Where the rod of an electric actuator leaves the body, one piece has to hold its bearing and seals, line the front flange up with the body, and act as the forward end stop. Depths are from the flange's front face.

- Flange: 10 mm thick, with a 32 mm bore.
- Body, directly behind: a seat 35 mm across and 6 mm deep, then a 34 mm bore.
- Rod: 20 mm, sliding at 320 mm/s.
- Plain bush for the rod: 23 mm outside, 20 mm long, a press fit, at depth 10 to 30.
- In front of it a felt 3 mm thick and a wiper 4 mm thick, both for a 28 mm bore. They are kept in by a 1.2 mm retaining ring that needs a 28.8 mm groove.
- A rubber buffer, 29 mm across, strikes the rear end at depth 32 with up to 1.6 kN, pushing forward.
- Quantity: 500 a year.

Everything here is round and shares one axis, so it is a turned part in 6061-T6, anodised. The pressed nose, the spigot and both inner seats are cut in one chucking, which keeps the rod in line with the body.

- **Nose:** 32.06 mm across and 10 mm long, pressed into the flange.
- **Spigot:** 34.97 mm across and 5.5 mm long, in the body's 35 mm seat. Its front shoulder bears on the back of the flange, so the buffer's blow goes into the flange and not into the press fit.
- **Tail:** 33 mm across, which clears the body's bore by 0.5 mm a side and gives the buffer a broad face.
- **Inside:** 28 mm for the seals to depth 10, then 23 mm for the bush. A 21 mm opening behind leaves a lip for the bush to stop on.
- **Groove:** 1.3 mm wide, ending at depth 3, with 1.6 mm of wall outside it.

The part in CadQuery (millimetres):

```python
"""Rod housing."""

import cadquery as cq

LEAD_IN = 0.5
SLIP = 0.03  # off a spigot
TIGHT = 0.06
SEAT_D, SEAT_L = 35, 6
FLANGE_T = 10
HOUSING_NOSE, HOUSING_TAIL, HOUSING_L = 32, 33, 32
SCRAPER_D, SCRAPER_AT, SCRAPER_T, FELT_T = 28, 3, 4, 3
RING_GROOVE = 28.8
RING_GROOVE_W = 1.3
ROD_BUSH_D, ROD_BUSH_L, ROD_BUSH_AT = 23, 20, SCRAPER_AT + SCRAPER_T + FELT_T
ROD_PASS = 21

NOSE_R = (HOUSING_NOSE + TIGHT) / 2
SEAT_R = (SEAT_D - SLIP) / 2
SEAT_END = FLANGE_T + SEAT_L - 0.5
TAIL_R = HOUSING_TAIL / 2
SCRAPER_R = SCRAPER_D / 2
ROD_BUSH_R = ROD_BUSH_D / 2

# Half sections (radius, z), with the lead-in chamfers drawn in
HOUSING_OUTSIDE = [
    (NOSE_R - LEAD_IN, 0),
    (NOSE_R, LEAD_IN),
    (NOSE_R, FLANGE_T),
    (SEAT_R, FLANGE_T),
    (SEAT_R, SEAT_END - LEAD_IN),
    (SEAT_R - LEAD_IN, SEAT_END),
    (TAIL_R, SEAT_END),
    (TAIL_R, HOUSING_L - LEAD_IN),
    (TAIL_R - LEAD_IN, HOUSING_L),
]
HOUSING_INSIDE = [
    (SCRAPER_R + LEAD_IN, 0),
    (SCRAPER_R, LEAD_IN),
    (SCRAPER_R, ROD_BUSH_AT),
    (ROD_BUSH_R + LEAD_IN, ROD_BUSH_AT),
    (ROD_BUSH_R, ROD_BUSH_AT + LEAD_IN),
    (ROD_BUSH_R, ROD_BUSH_AT + ROD_BUSH_L),
    (ROD_PASS / 2, ROD_BUSH_AT + ROD_BUSH_L),
    (ROD_PASS / 2, HOUSING_L),
]

housing = (
    cq.Workplane("XZ")
    .polyline(HOUSING_OUTSIDE + HOUSING_INSIDE[::-1])
    .close()
    .revolve(360, (0, 0, 0), (0, 1, 0))
)

ring_groove = (
    cq.Workplane("XY", origin=(0, 0, SCRAPER_AT))
    .circle(RING_GROOVE / 2)
    .extrude(-RING_GROOVE_W)
)

result = housing.cut(ring_groove)
```
